An operator, often in thick gloves, pushes this pin in to lock a tool onto a breaker and pulls it right out to release it.

Measure from the outer face of the tool's right-hand rail, inward to the left. The pin passes a 5.5 mm hole through the rail, which is 38.1 mm wide. It then goes through two 12.7 mm blocks with 5.2 mm holes, from 42.65 to 55.35 mm and from 103.8 to 116.5 mm. Between them it crosses the breaker's guard, whose two 3 mm walls have 6 mm holes, each 1.2 mm from its block. The blocks' holes are countersunk to 7 mm, 0.9 mm deep, on the side toward the rail.

A bought collar, 5 mm bore and 6 mm long, sits against the rail's outer face as the stop. Spring balls press on the pin from the side. All of it lies 19 mm off the door. A charging handle swings past 30 mm off the door. Each guard wall loads the pin with 303 N. 60 a year, indoors.

Sliding through close holes and handled at every job, the pin should neither rust nor need a coating that wears, so it is 5 mm stainless 304 rod.

The guard's walls stand close to the blocks, so the load has a short lever. In shear, 303 N on 19.6 mm² is 15.4 MPa. With about 3.6 mm between the wall's middle and the block's support, bending adds 89 MPa. Bending governs, and is under half of the 205 MPa or so at which annealed 304 yields.

The straight part is 162 mm long. With the collar against the rail, 16 mm of it is outside and the tip stands 29.5 mm past the far block. It stays within 22 mm of the door, so the handle passes over it.

The outer end is bent by 45 degrees on a 10 mm radius, with an 11 mm leg, which gives gloved fingers something to pull. One bend in rod replaces a separate knob. Both ends have 0.8 mm chamfers, so the tip finds the holes and the leg has no sharp edge.

The part in OpenSCAD (millimetres):

```openscad
// Lock pin. Its origin is the middle of the tip's end, and x runs outward: the rail's outer face is at x = 146.

$fn = 96;

LOCK_D = 5;
LOCK_CHAMFER = 0.8;
LOCK_STRAIGHT = 162;
LOCK_BEND_R = 10;
LOCK_BEND = 45;
LOCK_LEG = 11;

eps = 0.01;

// A rod along +x with its chamfered end at the origin; the other end runs eps into the bend.
module rod(length) {
    r = LOCK_D / 2;
    rotate([0, 90, 0])
        rotate_extrude()
            polygon([
                [0, 0],
                [r - LOCK_CHAMFER, 0],
                [r, LOCK_CHAMFER],
                [r, length + eps],
                [0, length + eps]
            ]);
}

module bend() {
    rotate([0, 0, 90 - LOCK_BEND])
        rotate_extrude(angle = LOCK_BEND)
            translate([LOCK_BEND_R, 0])
                circle(d = LOCK_D);
}

union() {
    // shank
    rod(LOCK_STRAIGHT);

    // bend and leg, about the bend's centre
    translate([LOCK_STRAIGHT, -LOCK_BEND_R, 0]) {
        bend();
        rotate([0, 0, -LOCK_BEND])
            translate([LOCK_LEG, LOCK_BEND_R, 0])
                rotate([0, 0, 180])
                    rod(LOCK_LEG);
    }
}
```
